Inside a heated pot, this screw pushes molten sugar at up to 180 °C down to a nozzle, and it is drawn out and washed after use. Taking the lower face of its only bearing as zero, the bearing (8 mm bore, 5 wide) lies above and a seal for a 10 mm shaft lies 0 to 4 mm below; a coupling with an 8 mm bore and an M3 set screw 10.5 mm above zero drives it, with room for the shaft up to 15.5 mm. A PTFE barrel of 12 mm bore runs from 86.5 mm below zero to its floor at 106 mm, under which a sprung ball valve leads to the nozzle's 1.5 mm bore, and the pot's open floor lies just above the barrel. It must deliver 140 mm³/s at no more than 150 rpm, from a 0.42 N m motor; 300 are made a year.

At 150 rpm the screw must deliver 56 mm³ a turn. I use an 11.6 mm flight on an 8.6 mm core with 8 mm lead, and estimate 60 mm³ after backflow; that margin is small and has to be tested. The flight clears the soft barrel by 0.2 mm a side. It is 27 mm long and rises 9 mm above the barrel's mouth, so that it draws sugar in from the pot.

The whole piece is turned from 12.7 mm bar in 304, which stands hot sugar and washing. The groove is 5.6 mm wide at the core, with 15° flanks that a form tool can cut. The tip stays 1.5 mm off the floor.

Above an 8.5 mm neck the shaft keeps the bar's full diameter, then steps to 10 mm for the seal and 8 mm for the bearing. That last shoulder passes the thrust to the inner ring. An 8 mm long flat takes the set screw.

CAD program (build123d, mm):

```python
"""Auger. Heights count up from the nozzle's tip; the bearing's lower face, zero in the text, lies at 125."""

import math
from build123d import *

UNDER = (Align.CENTER, Align.CENTER, Align.MAX)
FLAT = 0.5
JOURNAL_D = 8
BEARING_Z = 125
SEAL_D = 10
AUGER_BAR, AUGER_Z, AUGER_SHOULDER_Z, AUGER_FLAT_L = 12.7, (20.5, 139.5), 117, 8
FLIGHT_D, FLIGHT_CORE, FLIGHT_LEAD, FLIGHT_ROOT, FLIGHT_FLANK, FLIGHT_L, FLIGHT_NECK = 11.6, 8.6, 8, 5.6, 15, 27, 8  # about 60 mm3 a turn through valve and nozzle


def half(*points):
    """Half the section of a round piece, as radii and heights."""
    with BuildSketch(Plane.XZ) as section:
        Polygon(*points, align=None)
    return section.sketch


NECK_Z, NECK_D, FLIGHT_START = AUGER_Z[0] + FLIGHT_L, FLIGHT_CORE - 0.1, 1
JOURNAL_R = JOURNAL_D / 2 - 0.005  # g6: the auger slides out for washing
AUGER_JOURNAL = [(AUGER_BAR / 2, AUGER_SHOULDER_Z), (SEAL_D / 2, AUGER_SHOULDER_Z), (SEAL_D / 2, BEARING_Z - 0.7), (SEAL_D / 2 - 0.25, BEARING_Z), (JOURNAL_R, BEARING_Z),
                 (JOURNAL_R, AUGER_Z[1] - 1), (JOURNAL_R - 0.4, AUGER_Z[1])]  # the shoulder passes the thrust to the inner ring

(z0, z1), core, neck_top, deep = AUGER_Z, FLIGHT_CORE / 2, NECK_Z + FLIGHT_NECK, (FLIGHT_D - FLIGHT_CORE) / 2 + 0.5
flare = deep * math.tan(math.radians(FLIGHT_FLANK))
with BuildPart() as turn:
    with BuildLine():
        Helix(FLIGHT_LEAD, FLIGHT_LEAD, core)
    sweep(half((core, 0), (core + deep, -flare), (core + deep, FLIGHT_ROOT + flare), (core, FLIGHT_ROOT)), is_frenet=True)
with BuildPart() as auger:
    revolve(half((0, z0), (FLIGHT_D / 2, z0), (FLIGHT_D / 2, NECK_Z), (0, NECK_Z)), Axis.Z)
    for k in range(-1, math.ceil(FLIGHT_L / FLIGHT_LEAD)):
        with Locations((0, 0, z0 + FLIGHT_START + k * FLIGHT_LEAD)):
            add(turn.part, mode=Mode.SUBTRACT)
    revolve(half((0, NECK_Z), (NECK_D / 2, NECK_Z), (NECK_D / 2, neck_top), (AUGER_BAR / 2, neck_top), *AUGER_JOURNAL, (0, z1)), Axis.Z)
    with Locations((JOURNAL_D - FLAT, 0, z1)):
        Box(JOURNAL_D, JOURNAL_D, AUGER_FLAT_L, align=UNDER, mode=Mode.SUBTRACT)

result = auger.part
```
